We need a carrier for a row of cable connectors, 24 a year. The same part must serve in two places in an outdoor dinosaur figure: on a round leg post of 140 mm diameter, and on the flat upright side of an 80 mm box section. Both are painted steel, and it will be held there for good.

It takes five circular connectors in a row, all facing down. Each screws in with an M20 x 1.5 thread 8 mm long and has a nut 25 mm across flats. The mating plugs have coupling nuts of 28 mm diameter that are turned by hand. Beside the row comes one M6 earth screw with a 12 mm lug, which needs bare metal under it. The only loads are a fitter's pull and the weight of the cables. Rain may drip past.

One plate can fit both places if two opposite edges differ. The straight edge is welded to the box section. The other has a shallow saddle, cut to 140.2 mm diameter and 12 mm deep, that is welded to the post.

I cut it by laser from 8 mm S235, because 8 mm is the length of the connectors' thread, and tap the holes in the plate itself. That saves five lock nuts.

The plate is 260 x 70 mm. The connectors sit 42 mm apart, which leaves 14 mm between plug nuts for fingers. Their row lies 28 mm from the straight edge, so a plug also clears the box section by 14 mm, and about 30 mm from the bottom of the saddle. The M6 earth hole is at the end of the row, 32 mm from the last connector. Threads and earth spot are masked when the plate is painted.

The part in build123d (millimetres):

```python
"""Socket plate. For five sockets and an earth stud. Its straight edge, at y = 0, is welded to a chord, or its saddle to a leg's post."""

from build123d import *

LEG_TUBE = {"type": "tube", "d": 140, "wall": 5}
SOCKET_PLATE, SOCKET_ROW_Y, SOCKET_PITCH, SOCKET_SADDLE, EARTH_X = (260, 70, 8), 28, 42, 12, 116
SOCKET_FOOT = (20, 8)
BOLTS = {"Leg bolt": (20, 35), "Flange bolt": (16, 40), "Neck bolt": (16, 35), "Head bearing bolt": (14, 30), "Mid flange bolt": (12, 20), "Head flange bolt": (10, 20),
         "Small crank bolt": (8, 25), "Shelf bolt": (8, 25), "Gearmotor bolt": (6, 12), "Earth stud": (6, 10), "Box bolt": (5, 10)}  # ISO 4017, grade 8.8
SOCKET_XS = [k * SOCKET_PITCH for k in range(-2, 3)]


def holes(places, d):
    """Round holes in the sketch at hand."""
    with Locations(*places):
        Circle(d / 2, mode=Mode.SUBTRACT)


with BuildPart() as plate:
    with BuildSketch():
        Rectangle(*SOCKET_PLATE[:2], align=(Align.CENTER, Align.MIN))
        holes([(0, SOCKET_PLATE[1] - SOCKET_SADDLE + LEG_TUBE["d"] / 2)], LEG_TUBE["d"] + 0.2)
        holes([(x, SOCKET_ROW_Y) for x in SOCKET_XS], SOCKET_FOOT[0])
        holes([(EARTH_X, SOCKET_ROW_Y)], BOLTS["Earth stud"][0])
    extrude(amount=SOCKET_PLATE[2])

result = plate.part
```
